We wire the robot's drives and control gear on the bench and drop them in as one unit. Design the carrier for it: about 2.5 kg of equipment, 300 carriers a year, dry indoor air.

All positions are x, y in mm from the middle of the four M5 standoffs it rests on, which are at ±103.5, ±142 and hold it 10 mm above the floor plate. Two servo drives, which get warm, need M4 fixings at x = 88.5, y = ±8.5 and ±131.5. A top-hat rail needs M4 at x = −67.5, y = ±127. A circuit board stands on six M3 supports at x = −10.5 and 57.5, y = 0 and ±90. Walls and motors limit the room to x from −119 to 127 and y within ±156. On its way down the unit passes a service opening, whose edge is at x = −116.5, and the heads of two pivot pins, at y = ±153. Nobody can reach underneath once it is in.

Everything has to be screwed on from above, so the carrier needs captive threads and a flat face. It is a 3 mm sheet of 5052-H32, laser-cut and only tumbled. Aluminium spreads the drives' heat and needs no paint indoors.

At 225 x 300 mm with 5 mm corners, it stays at least 6 mm from its neighbours once it is in place. On the way down it has 4 mm to the edge of the opening and 3 mm to each pin head. The standoff holes are 5.5 mm and lie 8 to 9 mm from the edges, near the corners, which supports the sheet over nearly its whole area.

Six 5.4 mm holes take pressed-in M4 nuts for the drives and the rail, and six 4.2 mm holes take pressed-in M3 supports for the board. These holes are reamed after cutting, because a press fit depends on their size. The nuts sit in the 10 mm space below and nobody has to hold them with a spanner.

The model, in CadQuery:

```python
"""Electronics plate. The middle of the four standoffs is at x = -134.5, y = 0, and the underside is at z = 0."""

import cadquery as cq

EAR_L = 13
BAY_X = -134.5
BAY_L = 225
BAY_W = 300
BAY_T = 3
BAY_SCREWS = (207, 284)
DIN_X = -202
DIN_SCREW_Y = 127
DRIVE_X, DRIVE_Y, DRIVE = -46, 70, (36, 110, 72)
BOARD_X = -111
BOARD_HOLES = (68, 90)
CLEAR = {3: 3.4, 4: 4.5, 5: 5.5, 6: 6.6, 8: 9, 10: 11}
CLINCH_HOLE, STANDOFF_HOLE = 5.4, 4.2
SIDES = (1, -1)


def grid(dx, dy, x=0, y=0):
    return [(x + i * dx / 2, y + j * dy / 2) for i in SIDES for j in SIDES]


BOARD_SCREWS = [(s * BOARD_HOLES[0] / 2, k * BOARD_HOLES[1]) for s in SIDES for k in (1, 0, -1)]


def ears(size, x=0, y=0):
    """Screw holes in the ears at both ends of a unit's width."""
    return [(x, y + s * (size[1] + EAR_L) / 2) for s in SIDES]


BAY_POSTS = grid(*BAY_SCREWS, BAY_X)
DRIVE_SCREWS = [p for s in SIDES for p in ears(DRIVE, DRIVE_X, s * DRIVE_Y)]
DIN_SCREWS = [(DIN_X, s * DIN_SCREW_Y) for s in SIDES]

plate = (
    cq.Workplane("XY")
    .box(BAY_L, BAY_W, BAY_T, centered=(True, True, False))
    .edges("|Z")
    .fillet(5)
    .translate((BAY_X, 0, 0))
)
for d, spots in (
    (CLEAR[5], BAY_POSTS),
    (CLINCH_HOLE, DRIVE_SCREWS + DIN_SCREWS),
    (STANDOFF_HOLE, [(BOARD_X + x, y) for x, y in BOARD_SCREWS]),
):
    plate = plate.faces(">Z").workplane(origin=(0, 0, BAY_T)).pushPoints(spots).hole(d)

result = plate
```
